Pilots bolt an action camera of up to 160 g on the nose of an acrobatic aircraft. The part between camera and deck is wanted, 1,500 a year.

Datum: deck top as height 0, x to the tail, mm.

- The camera has two hinge fingers, 3 thick, with ends of R7.5, centred 3.1 either side of the middle. Its own M5 thumbscrew passes through them crosswise.
- The hinge axis is at x = −85.
- The pilot has no spanner, so the thumbscrew needs something to screw into that stays put. An M5 thin nut, 8 across flats and about 2.5 high, is available.
- M2 countersunk screws come from above at (−85.5, ±13.2), (−76.5, ±13.2) and (−60.8, 0).
- At full thrust the camera loads the part with 11 N, centred about 30 above the hinge axis; crashes are harder.
- The deck is 32.4 wide here.

Two camera fingers need three round them. Mine are 3 mm thick, and 4.2 mm on the left, with gaps of 3.2 mm. The bolt sits 8 mm above the base, so fingers of R7.5 swing with 0.5 mm to spare.

Each finger is about 21 mm long at its foot. If one alone took 11 N sideways at the camera's centre, it would see 11 × (30 + 8) / (21 × 3² / 6) = 13 MPa. The rest is reserve for crashes, and PA6-GF30 suits that.

The left finger has a boss with a hexagonal pocket, 8.1 mm across flats and 2.6 mm deep. It keeps the nut from turning, and 3 mm of plastic behind it takes the pull. The pocket alone doesn't keep the nut in, though: with 0.1 mm of play a loose nut drops out when the thumbscrew is out, and the screw's tip pushes it outward. So the nut is degreased and glued in by its flats with two-part epoxy, the thread kept clean, and the part goes to the pilot with the glue hard. The flats give 6 × 4.6 × 2.5 = 69 mm² of glue. Even at 1 MPa that holds 69 N, far more than the push that starts a thumbscrew.

The part is injection moulded. Fingers and base come out along the mould's opening, and one slide from the left forms both pocket and bolt hole. The base is 2.5 mm thick, with countersinks for the five screws and two narrow slots.

The model, in FreeCAD:

```python
"""Action camera mount."""

import math
import FreeCAD as App
import Part
from FreeCAD import Vector

BOTTOM_Z, BOTTOM_T = 6, 2.5
ARM_T = 6
MIDDLE_T = 2
BAY_H = 20
DECK_T = 2
ARM_Z = BOTTOM_Z + BOTTOM_T
MIDDLE_Z = ARM_Z + ARM_T
BAY_Z = MIDDLE_Z + MIDDLE_T
DECK_Z = BAY_Z + BAY_H
TOP_Z = DECK_Z + DECK_T
DRAFT = 1
M2_CLEAR = 2.3
CHEEK_Y = 11.2
CHEEK_T = 4
SIDE_Y = CHEEK_Y + CHEEK_T
CHEEK_SCREW_Y = CHEEK_Y + CHEEK_T / 2
CHEEK_TOP_X = (-85.5, -76.5)
MOUNT_OUTLINE = [(-94, -9.4), (-91, -10), (-89.5, -16.2), (-69, -16.2), (-57, -1.5)]
MOUNT_T, MOUNT_SCREW_X, COUNTERSINK_D = 2.5, -60.8, 4.5
FINGER_T, NUT_FINGER_T, FINGER_GAP, FORK_BOLT, FORK_BOLT_D = 3, 4.2, 3.2, (-85, 49), 5.2
FINGER_R, FINGER_FOOT_X, FINGER_HEEL = 6.5, -93, (-72, 43.5)
FORK_BOSS_W, FORK_BOSS_H = 11.5, 1.4
FORK_NUT_AF = 8
FORK_NUT_PLAY = 0.1  # filled with epoxy, which keeps the nut in while the thumbscrew is out
FORK_NUT_Y = 1.5 * FINGER_T + FINGER_GAP  # the floor of its pocket
MOUNT_VENTS_X, MOUNT_VENT_L, MOUNT_VENT_W = (-69, -66.3), 10, 1.2


def whole(half):
    """A symmetric outline from its left half."""
    return [*half, *[(x, -y) for x, y in reversed(half) if y]]


def both(points):
    return [Vector(p.x, way * p.y, p.z) for p in points for way in (1, -1)]


def outline(points, radius, z=0, inset=0):
    """The outline with rounded corners at height z, moved inwards by the inset."""
    arcs = []
    for before, at, after in zip([points[-1], *points], points, [*points[1:], points[0]]):
        corner = Vector(*at, z)
        a = (corner - Vector(*before, z)).normalize()
        b = (Vector(*after, z) - corner).normalize()
        left_a, left_b = Vector(-a.y, a.x, 0), Vector(-b.y, b.x, 0)
        side = math.copysign(1, a.x * b.y - a.y * b.x)  # -1 at an inner corner
        center = corner - a * (radius * math.tan(a.getAngle(b) / 2)) + left_a * (side * radius)
        r = radius - side * inset
        middle = center + (corner - center).normalize() * r
        arcs.append((center - left_a * (side * r), middle, center - left_b * (side * r)))
    edges = []
    for arc, following in zip(arcs, [*arcs[1:], arcs[0]]):
        edges += [Part.Arc(*arc).toShape(), Part.makeLine(arc[2], following[0])]
    return Part.Wire(edges)


def prism(points, direction):
    return Part.Face(Part.makePolygon([*points, points[0]])).extrude(direction)


MOUNT_SCREWS = [*both([Vector(x, -CHEEK_SCREW_Y, 0) for x in CHEEK_TOP_X]), Vector(MOUNT_SCREW_X, 0, 0)]


def fork_bore():
    """The bolt's hole through the fork, and the nut's pocket in its left finger."""
    bolt = Vector(FORK_BOLT[0], -FORK_NUT_Y, FORK_BOLT[1] - TOP_Z)
    corner_r = (FORK_NUT_AF + FORK_NUT_PLAY) / 2 / math.cos(math.radians(30))
    angles = [math.radians(60 * i) for i in range(6)]
    pocket = prism([bolt + Vector(corner_r * math.cos(a), 0, corner_r * math.sin(a)) for a in angles], Vector(0, -3 * SIDE_Y, 0))
    length = 2 * FORK_NUT_Y + 1
    radius = FORK_BOLT_D / 2 + 0.15
    hole = Part.makeCone(radius, radius - length * math.tan(math.radians(0.5)), length, bolt, Vector(0, 1, 0))
    return pocket.fuse(hole)


bolt_x, bolt_z = FORK_BOLT[0], FORK_BOLT[1] - TOP_Z
heel_x, heel_z = FINGER_HEEL[0], FINGER_HEEL[1] - TOP_Z
pitch, nut_face = FINGER_T + FINGER_GAP, FORK_NUT_Y - FINGER_T + NUT_FINGER_T
crown = [Vector(bolt_x + FINGER_R * math.cos(math.radians(a)), 0, bolt_z + FINGER_R * math.sin(math.radians(a))) for a in (52, 110, 168)]
sides = Part.makePolygon([
    crown[2],
    Vector(FINGER_FOOT_X, 0, MOUNT_T),
    Vector(heel_x + 0.3, 0, MOUNT_T),
    Vector(heel_x, 0, heel_z),
    crown[0],
])
finger = Part.Face(Part.Wire([*sides.Edges, Part.Arc(*crown).toShape()]))

corners = whole(MOUNT_OUTLINE)
plate = Part.makeLoft([
    outline(corners, 0.8),
    outline(corners, 0.8, MOUNT_T, MOUNT_T * math.tan(math.radians(2))),
], True, True)

fingers = []
for outward, thickness in ((-pitch, FINGER_T), (0, FINGER_T), (nut_face - NUT_FINGER_T / 2, NUT_FINGER_T)):
    blank = finger.translated(Vector(0, -outward - thickness, 0)).extrude(Vector(0, 2 * thickness, 0))
    lean = bolt_z * math.tan(math.radians(0.6))
    foot, top = thickness / 2 + lean, thickness / 2 - lean
    taper = prism([
        Vector(bolt_x - 20, -outward - foot, 0),
        Vector(bolt_x - 20, -outward + foot, 0),
        Vector(bolt_x - 20, -outward + top, 2 * bolt_z),
        Vector(bolt_x - 20, -outward - top, 2 * bolt_z),
    ], Vector(40, 0, 0))
    fingers.append(blank.common(taper))

# the boss round the nut
boss_y = -(nut_face - 0.5)
boss_foot = FORK_BOSS_W / 2 + 0.3
boss_top = boss_foot - (bolt_z - MOUNT_T) * math.tan(math.radians(90 - 87.2))
boss = Part.makeCylinder(FORK_BOSS_W / 2, FORK_BOSS_H + 1, Vector(bolt_x, boss_y, bolt_z), Vector(0, -1, 0))
boss = boss.fuse(prism([
    Vector(bolt_x - boss_foot, boss_y, MOUNT_T),
    Vector(bolt_x + boss_foot, boss_y, MOUNT_T),
    Vector(bolt_x + boss_top, boss_y, bolt_z),
    Vector(bolt_x - boss_top, boss_y, bolt_z),
], Vector(0, -FORK_BOSS_H - 1, 0))).removeSplitter()
boss_face = -nut_face - FORK_BOSS_H
lean = bolt_z * math.tan(math.radians(DRAFT))
boss = boss.common(prism([
    Vector(bolt_x - 10, 0, 0),
    Vector(bolt_x - 10, boss_face - lean, 0),
    Vector(bolt_x - 10, boss_face + lean, 2 * bolt_z),
    Vector(bolt_x - 10, 0, 2 * bolt_z),
], Vector(20, 0, 0)))

mount = plate.multiFuse([*fingers, boss]).removeSplitter()
mount = mount.cut(fork_bore())

vent_r, vent_y = MOUNT_VENT_W / 2, (MOUNT_VENT_L - MOUNT_VENT_W) / 2
for x in MOUNT_VENTS_X:
    vent = Part.Wire([
        Part.makeLine(Vector(x + vent_r, -vent_y, 0), Vector(x + vent_r, vent_y, 0)),
        Part.Arc(Vector(x + vent_r, vent_y, 0), Vector(x, vent_y + vent_r, 0), Vector(x - vent_r, vent_y, 0)).toShape(),
        Part.makeLine(Vector(x - vent_r, vent_y, 0), Vector(x - vent_r, -vent_y, 0)),
        Part.Arc(Vector(x - vent_r, -vent_y, 0), Vector(x, -vent_y - vent_r, 0), Vector(x + vent_r, -vent_y, 0)).toShape(),
    ])
    mount = mount.cut(Part.Face(vent).extrude(Vector(0, 0, MOUNT_T)))

for p in MOUNT_SCREWS:
    mount = mount.cut(Part.makeCylinder(M2_CLEAR / 2, MOUNT_T, p))
    sink = COUNTERSINK_D / 2
    mount = mount.cut(Part.makeCone(0, sink, sink, p + Vector(0, 0, MOUNT_T - sink)))

result = mount.removeSplitter()
Part.show(result)
```
